In a drone's outrunner motor, this part joins the ring of magnets to the shaft and carries the propeller on top. Heights count from the motor's mounting plate. The upper bearing's inner ring, 10.6 mm across, ends at 15 mm, round an 8 mm shaft whose 12 mm head bears down at 25 mm, where the propeller also sits, on four M3 screws on a 23 mm circle; the magnets' steel ring, 84 mm outside and 81 mm inside, ends at 19 mm, and the magnets in it at 16 mm. The fixed core and the bearings' housing reach up to 16 mm, the windings to 18.8 mm between radii 28 and 37 mm. At 2,750 rpm the propeller lifts 42 N and takes up to 1.4 N m, the air gap is 0.5 mm, and the windings need cooling air. Output is 2,000 a year.

The magnets run 0.5 mm from the stator, so the shaft's bore and the seat of the magnet ring must be concentric. I turn both in one chucking, from aluminium 7075-T6, then mill the rest.

A hub 29 mm across holds the M3 threads, 8 mm deep. Its bore is 7.98 mm, a press fit on the shaft, and a 10.4 mm nose reaches down to touch only the bearing's inner ring. Lift goes from the hub straight into the shaft's head, so the outer parts carry just torque and the magnets' pull.

They can therefore be light: a disc 2.2 mm thick with six spokes 5 mm wide. Each takes 6 N at the rim over 22 mm, which is about 15 MPa. The windows between them let cooling air through, and the disc stays 4 mm above the windings.

At the edge, a spigot of 80.96 mm enters the steel ring by 2 mm and centres it for bonding; the ring stops against a shoulder at 19 mm.

The model, in OpenSCAD:

```openscad
// Motor bell.

$fn = 192;
eps = 0.01;

PRESS = 0.02;  // interference of the shaft in its bore, and the spigot's play all round in the steel ring
BELL_D = 84;
BELL_TOP = 25;
BELL_EDGE = 1.5;
BEARING_BORE = 8;
BEARING_W = 5;
SPACER_L = 5;
SPACER_D = 10.4;
BEARING_TOP = 2 * BEARING_W + SPACER_L;
WINDOW_CORNER_R = 4;
YOKE_T = 1.5;
YOKE_Z = [7.5, 19];
BELL_FOOT = 17;
BELL_DISC_T = 2.2;
BELL_RIM_T = 2.7;
BELL_HUB_D = 29;
BELL_SPOKES = 6;
BELL_SPOKE_W = 5;
PROP_PCD = 23;

BELL_POCKET = [BELL_HUB_D / 2, BELL_D / 2 - BELL_RIM_T];

// The openings between the spokes of a wheel.
module windows(inner_r, outer_r, spokes, spoke_w) {
    offset(r = WINDOW_CORNER_R) offset(delta = -WINDOW_CORNER_R)
        difference() {
            circle(outer_r);
            circle(inner_r);
            for (k = [0 : spokes - 1])
                rotate(360 * k / spokes)
                    translate([0, -spoke_w / 2])
                        square([2 * outer_r, spoke_w]);
        }
}

// From the nose that bears on the upper bearing to the top.
function bell_outside() =
    let (r = BELL_D / 2, spigot = BELL_D / 2 - YOKE_T - PRESS)
    [[SPACER_D / 2, BEARING_TOP], [SPACER_D / 2, BELL_FOOT],
     [spigot - 0.3, BELL_FOOT], [spigot, BELL_FOOT + 0.3],
     [spigot, YOKE_Z[1]], [r, YOKE_Z[1]],
     [r, BELL_TOP - BELL_EDGE], [r - BELL_EDGE, BELL_TOP]];

bore = (BEARING_BORE - PRESS) / 2;

difference() {
    rotate_extrude()
        polygon(concat(bell_outside(),
            [[bore + 0.3, BELL_TOP], [bore, BELL_TOP - 0.3], [bore, BEARING_TOP]]));

    // pocket under the disc
    translate([0, 0, BEARING_TOP])
        linear_extrude(BELL_TOP - BELL_DISC_T - BEARING_TOP)
            difference() {
                circle(BELL_POCKET[1]);
                circle(BELL_POCKET[0]);
            }

    linear_extrude(BELL_TOP + eps)
        windows(BELL_POCKET[0] + 1.5, BELL_POCKET[1] - 1, BELL_SPOKES, BELL_SPOKE_W);

    for (a = [45 : 90 : 315])
        rotate(a)
            translate([PROP_PCD / 2, 0, 0])
                cylinder(r = 1.5, h = BELL_TOP + eps);  // M3
}
```
